Please design the frame on which a robot hull's three lids seal. Datum: the cannon's pan axis; x to the left, y aft.

- Hull walls, 4 mm mild steel: outer faces at x = ±320, from y = -580 to 660. A side box adds x = -455 to -320, y = -80 to 660.
- Lids: a 3 mm cover up to y = -196; an 8 mm deck from y = -194 aft; a 4 mm lid on the box. All use M6 screws, at most 120 mm apart on cover and lid and 210 on the deck. Foam between is squeezed to 2 mm.
- Through the front opening passes a shelf of 548 × 300, centred on y = -382. Into the box goes a relay 86 wide, centred on x = -387.5.
- Two M12 lifting eyes at (±296, 325) each pull up with 2.8 kN.

It stands in hose spray. Sixty a year.

One flat ring gives all three lids the same sealing plane, so I cut it in one piece rather than weld strips that would step at the joints. It is mild steel, because it is welded to the walls all round. At 6 mm an M6 screw gets a full diameter of thread, and no nuts are needed for the lids.

The openings follow what must pass. The front one is 560 × 311 mm and clears the shelf by 6 mm at each side. The box's is 91 mm wide and clears the relay by 2.5 mm. What remains is a 40 mm border along the hull's sides for foam and screws, and a 60 mm bar where cover and deck meet, with a row of screws for each.

There are 44 M6 threads, tapped in a jig. The eyes get plain 13.5 mm holes; M12 nuts welded underneath pull up against the plate.

The part in CadQuery (millimetres):

```python
"""Rim."""

import cadquery as cq


def pair_of(x, y=0):
    return [(-x, y), (x, y)]


CLEAR = {3: 3.4, 4: 4.5, 5: 5.5, 6: 6.6, 8: 9, 10: 11, 12: 13.5, 16: 18}
HALF = 320
REAR = 660
RIM_T = 6
RIM_W = 40
HOOD_Y = -580
SPLIT_Y = -195  # seam between the front cover and the main deck
SCREW_X = HALF - RIM_W / 2
DECK_SCREWS = [(x, y) for x in (-SCREW_X, SCREW_X) for y in (SPLIT_Y + 15, 20, 220, 430, REAR - 20)] + pair_of(100, REAR - 20) + pair_of(100, SPLIT_Y + 15)
COVER_SCREWS = [(x, y) for x in range(-300, 301, 120) for y in (HOOD_Y + 24, SPLIT_Y - 15)] + pair_of(SCREW_X, -440) + pair_of(SCREW_X, -325)
REAR_EYES = pair_of(SCREW_X - 4, 325)
BOX_X = -455
BOX_FRONT = -80
LID_SCREWS = [(x, (BOX_FRONT + REAR) / 2 + 119 * k) for x in (BOX_X + 12, -HALF - 12) for k in range(-3, 4)]


def block(x0, x1, y0, y1, z0, z1, radius):
    return (
        cq.Workplane("XY")
        .box(x1 - x0, y1 - y0, z1 - z0, centered=False)
        .translate((x0, y0, z0))
        .edges("|Z")
        .fillet(radius)
    )


def deck_frame(thickness, front):
    """The frame round the three hatches."""
    frame = (
        cq.Workplane("XY")
        .polyline([(HALF, front), (HALF, REAR), (BOX_X, REAR), (BOX_X, BOX_FRONT), (-HALF, BOX_FRONT), (-HALF, front)])
        .close()
        .extrude(thickness)
    )
    for y0, y1 in ((HOOD_Y + RIM_W + 4, SPLIT_Y - 30), (SPLIT_Y + 30, REAR - RIM_W)):
        frame = frame.cut(block(RIM_W - HALF, HALF - RIM_W, y0, y1, 0, thickness, 10))
    return frame.cut(block(BOX_X + 22, -HALF - 22, BOX_FRONT + 26, REAR - 26, 0, thickness, 5))


def make_rim():
    return (
        deck_frame(RIM_T, HOOD_Y)
        .pushPoints(REAR_EYES)
        .circle(CLEAR[12] / 2)
        .cutBlind(RIM_T)
        .pushPoints(DECK_SCREWS + COVER_SCREWS + LID_SCREWS)
        .circle(6 / 2)
        .cutBlind(RIM_T)
    )


result = make_rim()
```
